The face of a small instrument's control panel: it shows six keys, passes their strokes and keeps splashes out. Origin on the panel's centreline, x right, v up the slope, in mm.

- Bed: 86.5 wide, 0.4 deep, from v = -3.25 to -71.25 at the middle; lower edge bowed at R185.25; corner radii 4.25 above, 8.25 below.
- Switch stems, 3.5 across, end 0.25 above the bed and travel 0.25. They stand at (-17.2, -39.9), (-17.2, -61.1), (-31.9, -50.5), (-2.5, -50.5), (13.4, -43.2) and (31.3, -43.2). Round each, the bed is sunk over 15 across.
- The switch takes 1 N; a key may take 5 N in all.
- Display: 61 × 10 must stay visible at (0, -24), through a clear pane level with the bed.
- Gloved fingers; 70% alcohol.
- 3,000 a year.

A single film without gaps keeps liquid out better than six loose caps. I use polycarbonate film, 0.254 mm thick: it can be formed warm, and still flexes under a finger. It lies just below the rim of its bed, with 0.25 mm of play all round. Glue holds it to the bed everywhere outside the sunk rings, and to the pane round the window; without it, liquid would creep in at both edges.

Each key is an embossed pillow, 11 mm across for the four arrows and 13 mm for the other two, so a gloved finger can feel it. The pillow rises 0.4 mm, by a 0.15 mm step and then a shallow crown. Its underside clears the stem by 0.15 mm, so the film holds no switch down at rest. The sunk ring in the bed leaves the film free over 15 mm, so it flexes round the whole pillow. I estimate 2 N for the film, or 3 N with the switch, still to be tested. Alcohol can craze polycarbonate under strain, so formed keys must also be wiped with it and pressed many times; if they craze, polyester film of 0.175 mm must take its place. Polyester is about twice as stiff: at 0.25 mm a key would take some 2 × 2 + 1 = 5 N, with nothing to spare, but at 0.175 mm, 0.7 times as thick, at most about 2 × 2 × 0.7 + 1 = 3.8 N, to be tested likewise.

After forming, the outline and the 61 × 10 mm window are cut, so that both sit true to the keys.

The part in CadQuery (millimetres):

```python
"""Key overlay."""

import math

import cadquery as cq

OVERLAY_W, OVERLAY_L, OVERLAY_TOP, OVERLAY_BOW, OVERLAY_RADII = 86, 67.5, -3.5, 185, (4, 8)
FILM = 0.254
PILLOW_H, PILLOW_STEP = 0.4, 0.15
WINDOW_W, WINDOW_H, WINDOW_R, WINDOW_V = 61, 10, 0.6, -24
ARROWS, ARROW_X, ARROW_V, ARROW_D = cq.Vector(-17.2, -50.5), 14.7, 10.6, 11
PROG, START, KEY_D = cq.Vector(13.4, -43.2), cq.Vector(31.3, -43.2), 13
KEYS = {"up": (ARROWS + cq.Vector(0, ARROW_V), ARROW_D), "down": (ARROWS - cq.Vector(0, ARROW_V), ARROW_D),
        "left": (ARROWS - cq.Vector(ARROW_X, 0), ARROW_D), "right": (ARROWS + cq.Vector(ARROW_X, 0), ARROW_D),
        "program": (PROG, KEY_D), "start": (START, KEY_D)}


def pillow(d):
    edge = d / 2 - PILLOW_STEP
    rise = PILLOW_H - PILLOW_STEP
    crown = (edge**2 + rise**2) / (2 * rise)  # radius of the domed top
    middle = (edge / 2, PILLOW_H - crown + math.sqrt(crown**2 - (edge / 2) ** 2))
    return (
        cq.Workplane("XZ")
        .lineTo(d / 2, 0)
        .lineTo(edge, PILLOW_STEP)
        .threePointArc(middle, (0, PILLOW_H))
        .close()
        .revolve(360, (0, 0), (0, 1))
    )


def pillows(lift):
    """The keys' embossed shape, that far above the film's underside."""
    return [pillow(d).translate((at.x, at.y, lift)) for at, d in KEYS.values()]


bottom = OVERLAY_TOP - OVERLAY_L
corner = bottom + OVERLAY_BOW - math.sqrt(OVERLAY_BOW**2 - (OVERLAY_W / 2) ** 2)

overlay = (
    cq.Workplane("XY")
    .moveTo(-OVERLAY_W / 2, OVERLAY_TOP)
    .lineTo(OVERLAY_W / 2, OVERLAY_TOP)
    .lineTo(OVERLAY_W / 2, corner)
    .threePointArc((0, bottom), (-OVERLAY_W / 2, corner))
    .close()
    .extrude(FILM)
)
overlay = overlay.edges("|Z").edges(">Y").fillet(OVERLAY_RADII[0])
overlay = overlay.edges("|Z").edges("<Y").fillet(OVERLAY_RADII[1])

window = (
    cq.Workplane("XY")
    .center(0, WINDOW_V)
    .rect(WINDOW_W, WINDOW_H)
    .extrude(FILM)
    .edges("|Z")
    .fillet(WINDOW_R)
)
overlay = overlay.cut(window)

for key in pillows(FILM):
    overlay = overlay.union(key)
for key in pillows(0):
    overlay = overlay.cut(key)

result = overlay
```
